Heat from power electronics has to get from a flat carrier plate into the wall of a round, sea-cooled hull. Design the block that bridges them. Two sit opposite each other in each vehicle, 12 a year, and each passes about 33 W.

Datum is the hull's axis. The hull's bore is 94 mm. The plate's upper face lies 8 mm below the axis and reaches 43 mm sideways. Three M3 screws come up through the plate, 39 mm from the axis and 45 mm apart, with up to 6 mm of thread. The hottest module covers 117 mm of the plate's length, and the modules on top reach 31.5 mm sideways.

A silicone pad of 3 W/mK, 1.5 mm thick when free and 1.2 mm when fitted, goes between block and hull. It sticks to the block, and a slip film covers its face toward the hull. Block and pad must slide along the bore when the plate is drawn out.

The pad is the bottleneck, so the block needs as much face against the hull as the modules' length allows. I make it 117 mm long and 16 mm high. The pad then costs 0.0012 / (3 x 0.117 x 0.016) = 0.21 K/W, or 7 K at 33 W.

The back is milled to a radius of 45.8 mm: the 47 mm of the bore less the 1.2 mm of the fitted pad. A flat back would touch along its two edges only. The inner face stays flat, 35 mm from the axis, which leaves 3.5 mm to the modules.

I saw it from 6061 flat bar and leave it bare, so that no coating lies in the heat's way. Three M3 threads, 7 mm deep in the underside, pull it down on the plate over its whole length.

The model, in CadQuery:

```python
"""Heat shoe."""

import math
import cadquery as cq

PITCH = {2.2: 0.99, 2.5: 0.45, 3: 0.5, 4: 0.7, 5: 0.8, 6: 1, 8: 1.25, 10: 1.5, 14: 1.5}  # ISO metric threads
HULL_WALL = 3
SHORT_THREAD = 7
HULL_D = 100
TRAY_T = 4
TRAY_Z = -12
SHOE_L, SHOE_H, SHOE_Y, SHOE_SCREW_Y, SHOE_SCREW_PITCH = 117, 16, 35, 39, 45  # two shoes lead the converter's and the drivers' heat into the hull's wall: 0.33 K/W to the sea
GAP_PAD_FITTED = 1.2
SHOE_R = HULL_D / 2 - HULL_WALL - GAP_PAD_FITTED

SHOE_HOLES = [(k * SHOE_SCREW_PITCH, SHOE_SCREW_Y, TRAY_Z + TRAY_T) for k in (-1, 0, 1)]


def pilot_depth(d, thread):
    return thread + math.ceil(4 * PITCH[d]) / 2


def tapped(d, thread):
    """A blind tapped hole below z = 0: the thread at its major diameter, and the tap drill's hole beyond it."""
    core, deep = round(d - PITCH[d], 1) / 2, pilot_depth(d, thread)
    return (
        cq.Workplane("XZ")
        .polyline([(0, 1), (d / 2, 1), (d / 2, -thread), (core, -thread), (core, -deep), (0, -deep - 0.6 * core)])
        .close()
        .revolve(360, (0, 0), (0, 1))
    )


def shoe_section(radius):
    """What lies over the tray's port wing, out to a radius."""
    bottom = TRAY_Z + TRAY_T
    top = bottom + SHOE_H
    return (
        cq.Workplane("YZ")
        .moveTo(SHOE_Y, bottom)
        .lineTo(math.sqrt(radius**2 - bottom**2), bottom)
        .threePointArc((radius, 0), (math.sqrt(radius**2 - top**2), top))
        .lineTo(SHOE_Y, top)
        .close()
    )


shoe = shoe_section(SHOE_R).extrude(SHOE_L / 2, both=True)
hole = tapped(3, SHORT_THREAD).rotate((0, 0, 0), (1, 0, 0), 180)
for position in SHOE_HOLES:
    shoe = shoe.cut(hole.translate(position))

result = shoe
```
